A satellite antenna sits on a level disc near the top of our test rocket, and needs an arm to hold it out from a sloping frame bar. The bar is aluminium 6061, 20 mm wide, and leans 43.7° from upright, its top toward the rocket's axis.

Take as datum the point where the disc's underside plane meets the bar's outer face. Two M5 screws come down through the disc, 58 and 168 mm outward from there. The disc's holes for them are 8.5 mm, under wide washers. They can be reached only from above. Everything below the disc's plane is free.

Disc and antenna weigh about 0.3 kg. The real load is a hand: allow 100 N downward at the outer end. Outdoor use, engine vibration, one piece a year.

A hand load on a short cantilever needs little metal, but the top must be flat and the joint to the bar simple. I choose 20 × 20 × 2 mm square tube in 6061-T6, the same width and alloy as the bar, so it can be welded to it.

The root is sawn to the bar's slope. That makes the top face 183 mm long and the lower face 164. At the root 100 N gives about 18 N m; over a section modulus of 787 mm³ that is 23 MPa, low enough for welded metal.

Nobody can hold a nut inside the closed tube, so two 7 mm holes in the top wall take M5 blind rivet nuts. They must have reduced heads: 7.9 mm across and 0.6 mm high, these stand inside the disc's 8.5 mm holes, and the disc lies flat on the tube. The lower wall stays whole. The tube runs 15 mm past the outer hole.

The part in FreeCAD (millimetres):

```python
"""Antenna arm. z runs outward along the tube's axis, and x is up.

The origin lies on that axis in the bar's outer face, 10 below and 9.5 outward of the brief's datum.
"""

import math
import FreeCAD as App
import Part
from FreeCAD import Vector


def cosd(angle):
    return math.cos(math.radians(angle))


def tand(angle):
    return math.tan(math.radians(angle))


TUBE, TUBE_WALL = 25, 2
RIVET_NUT_HOLE = 7
Z_TOP_RING = 3200
Z_APEX = 3556
BAR, BAR_FOOT_R, BAR_TOP_R = 20, 325, 33
BAR_RISE = Z_APEX - Z_TOP_RING - 2 * TUBE
BAR_LEAN = math.degrees(math.atan2(BAR_FOOT_R - BAR_TOP_R, BAR_RISE))
Z_DISC = 3425
DISC_R = 285
DISC_HOLES = 110
ARM_ROOT = BAR_TOP_R + (Z_APEX - Z_DISC + BAR / 2) * tand(BAR_LEAN) + BAR / 2 / cosd(BAR_LEAN)
ARM_L = DISC_R + DISC_HOLES / 2 + 15 - ARM_ROOT


def square_bar(size, z, length):
    return Part.makeBox(size, size, length, Vector(-size / 2, -size / 2, z))


ARM_HOLES = [DISC_R - ARM_ROOT + side * DISC_HOLES / 2 for side in (-1, 1)]

arm = square_bar(BAR, -BAR, ARM_L + BAR).cut(square_bar(BAR - 2 * TUBE_WALL, -BAR, ARM_L + BAR))

# The root is mitred to the leaning bar's outer face
mitre = Part.Face(Part.makePolygon([
    Vector(-BAR, -BAR, BAR * tand(BAR_LEAN)),
    Vector(BAR, -BAR, -BAR * tand(BAR_LEAN)),
    Vector(BAR, -BAR, -2 * BAR),
    Vector(-BAR, -BAR, -2 * BAR),
    Vector(-BAR, -BAR, BAR * tand(BAR_LEAN)),
])).extrude(Vector(0, 2 * BAR, 0))
arm = arm.cut(mitre)

# Rivet nut holes, through the upper wall only
for z in ARM_HOLES:
    arm = arm.cut(Part.makeCylinder(RIVET_NUT_HOLE / 2, TUBE_WALL,
                                    Vector(BAR / 2 - TUBE_WALL, 0, z), Vector(1, 0, 0)))

result = arm
Part.show(result)
```
